Closes the underside of a robot vacuum's front bumper and keeps the bumper on the body. Datum: body centre, front at 90°.

- Bumper, measured pushed home: outer radius 165 mm; six bosses with 1.7 mm holes at radius 161.3, at 3, 40, 82, 98, 140 and 177°; ends cut along lines from x ±140, y 7 to x ±175, y -2.5. It rests 3 mm forward, moves back 3 mm and sways 1.6 mm.
- Body ledge: 0.3 mm above the strip, out to radius 157.3, with six ribs to 160.6. Below it a wall stands at radius 151.
- Two diamond pockets in the ledge, 4 mm deep with 1.4 mm corner radii, bound the movement. Their front corners centre on x ±153.7, y 22.
- To clear: housings 27.2 mm wide, out to radius 158.4, at 15.5, 90 and 164.5°; round seats of 29 mm at x ±101, y 98.
- Load: the robot lifted by its bumper, 26 N.
- 100,000 yearly.

The strip has to reach under the ledge without striking the wall behind it. I make it a flat ABS moulding, 2.7 mm thick, from radius 153.5 to 165. At rest its inner edge stands at 156.5 in front, so it lies 4.1 mm under ribs that reach 160.6. Pushed home, it stays 2.5 mm off the wall. Shared evenly, lifting puts about 4 N on each of the six ribs.

A 2.8 mm peg at each end, 4 mm high, runs in the diamond pocket. It stops the ends from spreading and sets the limits of travel and sway.

The inner edge is cut away round the housings and seats. These reliefs are shifted 1.5 mm rearward, half the travel, which evens out the gaps fore and aft of the side housings. Ahead of the front housing the gap is 3.5 mm at rest and 0.5 mm pushed home, right out to that housing's corners. The reliefs round the housings have corner radii of 3 mm. At 6 mm, a relief would meet the square corner of a side housing at full sway, 1.6 mm sideways and 1.05 mm back, and pushed home only 0.2 mm would be left at the front housing's corners. At 3 mm, 0.5 mm stays free in both places. More than 4 mm of strip remains beside the housings.

Six screws go up into the bosses, their heads sunk 1.5 mm over 1.2 mm of plastic. The underside has a 0.4 mm recessed field and six low ribs.

The model, in build123d:

```python
"""Bumper strip, drawn pushed home, 3 mm behind its place at rest. z points down from the body's top, so the pegs stand up toward lower z."""

import math
from functools import cache
from build123d import *

ADD, CUT, CLIP = Mode.ADD, Mode.SUBTRACT, Mode.INTERSECT
SIDES = (1, -1)
DRAFT = 0.6
SMALL_CLEAR = 2.4
SMALL_SINK = 5
BUMPER_R, BUMPER_TRAVEL, BUMPER_Z, STRIP_Z, STRIP_R = 165, 3, 51.3, 54, 153.5
BUMPER_EDGE = [(140, 7), (175, -2.5), (175, 175)]
STRIP_SCREW_R, STRIP_SCREW_ANGLES, STRIP_RIB_ANGLES = 161.3, (3, 40, 82, 98, 140, 177), (25, 51, 80, 100, 129, 155)
GUIDE_AT = (153.7, 22)
GUIDE_D = 2.8
GUIDE_Z = 47.3
STRIP_BORDER, STRIP_FIELD = 1.3, 0.4
CLIFF_ANGLES = (15.5, 90, 164.5)
CLIFF_R = 153
BRUSH_X = 101
BRUSH_Y = 98


def polar(r, angle, centre=(0, 0)):
    return centre[0] + r * math.cos(math.radians(angle)), centre[1] + r * math.sin(math.radians(angle))


def both_sides(points):
    return [*points, *((-x, y) for x, y in reversed(points))]


def rect(x0, x1, y0, y1, r=0):
    with BuildSketch() as sketch:
        with Locations(((x0 + x1) / 2, (y0 + y1) / 2)):
            Rectangle(abs(x1 - x0), abs(y1 - y0))
        if r:
            fillet(sketch.vertices(), r)
    return sketch.sketch


def discs(d, *centres):
    with BuildSketch() as sketch:
        with Locations(*(centres or [(0, 0)])):
            Circle(d / 2)
    return sketch.sketch


def poly(points, r=0):
    with BuildSketch() as sketch:
        Polygon(*points, align=None)
        if r:
            fillet(sketch.vertices(), r)
    return sketch.sketch


def shape(*outlines, within=None, less=(), grow=0, r=0):
    """Outlines joined, clipped and cut, with rounded corners, grown or shrunk all round."""
    with BuildSketch() as sketch:
        add(list(outlines))
        if within:
            add(within, mode=CLIP)
        for outline in less:
            add(outline, mode=CUT)
        if r:
            fillet(sketch.vertices(), r)
        if grow:
            offset(amount=grow, kind=Kind.INTERSECTION)
    return sketch.sketch


def prism(outline, z0, z1, angle=DRAFT):
    """An outline drawn out from z0, where it has its size, to z1; its sides lean in by the angle."""
    solids = []
    for face in outline.faces():
        solid = Solid.extrude(Pos(0, 0, z0) * face, (0, 0, z1 - z0))
        if angle:
            sides = [f for f in solid.faces() if abs(f.normal_at().Z) < 0.5]
            solid = solid.draft(sides, Plane((0, 0, z0), z_dir=(0, 0, z1 - z0)), angle)
        solids.append(solid)
    return Compound(solids)


def drafted(outline, z0, z1, mode=ADD, angle=DRAFT):
    """Adds, cuts or clips by a prism that narrows from z0 to z1."""
    add(prism(outline, z0, z1, angle), mode=mode)


def straight(outline, z0, z1, mode=ADD):
    """The same without draft, for low walls, pin holes and seats."""
    add(prism(outline, z0, z1, 0), mode=mode)


def revolved(points, arc=360, start=0):
    """A solid of revolution about z from its section (r, z); a third number rounds that corner."""
    with BuildPart() as solid:
        with BuildSketch(Plane.XZ.rotated((0, 0, start))) as section:
            Polygon(*(point[:2] for point in points), align=None)
            for r, z, radius in (point for point in points if len(point) == 3 and point[2]):
                fillet(section.vertices().sort_by_distance((r, z))[0], radius)
        revolve(axis=Axis.Z, revolution_arc=arc)
    return solid.part


def turns(*angles):
    return Locations(*(Rot(0, 0, a) for a in angles))


def handed(points):
    return [(s * x, y) for x, y in points for s in SIDES]


BRUSHES = handed([(BRUSH_X, BRUSH_Y)])
STRIP_SCREWS = [polar(STRIP_SCREW_R, a) for a in STRIP_SCREW_ANGLES]


def strip_reliefs(grow=0):
    """Round the cliff sensors and the brush seats."""
    sensors = [Rot(0, 0, a) * rect(145 - grow, CLIFF_R + 7.4 + grow, -18 - grow, 18 + grow, 3 + grow) for a in CLIFF_ANGLES]  # rounder corners would meet the housings' at full sway
    return Pos(0, -BUMPER_TRAVEL / 2) * shape(*sensors, discs(36 + 2 * grow, *BRUSHES))


@cache
def make_bumper_strip():
    with BuildPart() as strip:
        add(revolved([(STRIP_R, BUMPER_Z), (BUMPER_R, BUMPER_Z), (BUMPER_R, STRIP_Z - 1), (BUMPER_R - 1, STRIP_Z), (STRIP_R + 0.4, STRIP_Z), (STRIP_R, STRIP_Z - 0.4)], 200, -10))
        straight(poly(both_sides(BUMPER_EDGE)), 45, 60, CLIP)
        straight(strip_reliefs(), 45, 60, CUT)
        inside = shape(poly(both_sides(BUMPER_EDGE)), grow=-STRIP_BORDER)
        field = shape(discs(2 * (BUMPER_R - 0.6 - STRIP_BORDER)), within=inside, less=[discs(2 * (STRIP_R + STRIP_BORDER)), strip_reliefs(STRIP_BORDER)])
        straight(field, STRIP_Z - STRIP_FIELD, 60, CUT)
        with turns(*STRIP_RIB_ANGLES):
            straight(rect(STRIP_R + 2, BUMPER_R - 2, -0.5, 0.5), STRIP_Z - 1, STRIP_Z + 0.6)
        drafted(discs(GUIDE_D, *handed([(GUIDE_AT[0], GUIDE_AT[1] - BUMPER_TRAVEL)])), BUMPER_Z, GUIDE_Z)
        straight(discs(SMALL_SINK - 0.4, *STRIP_SCREWS), STRIP_Z - 1.5, 60, CUT)
        straight(discs(SMALL_CLEAR, *STRIP_SCREWS), 45, 60, CUT)
    return strip.part


result = make_bumper_strip()
```
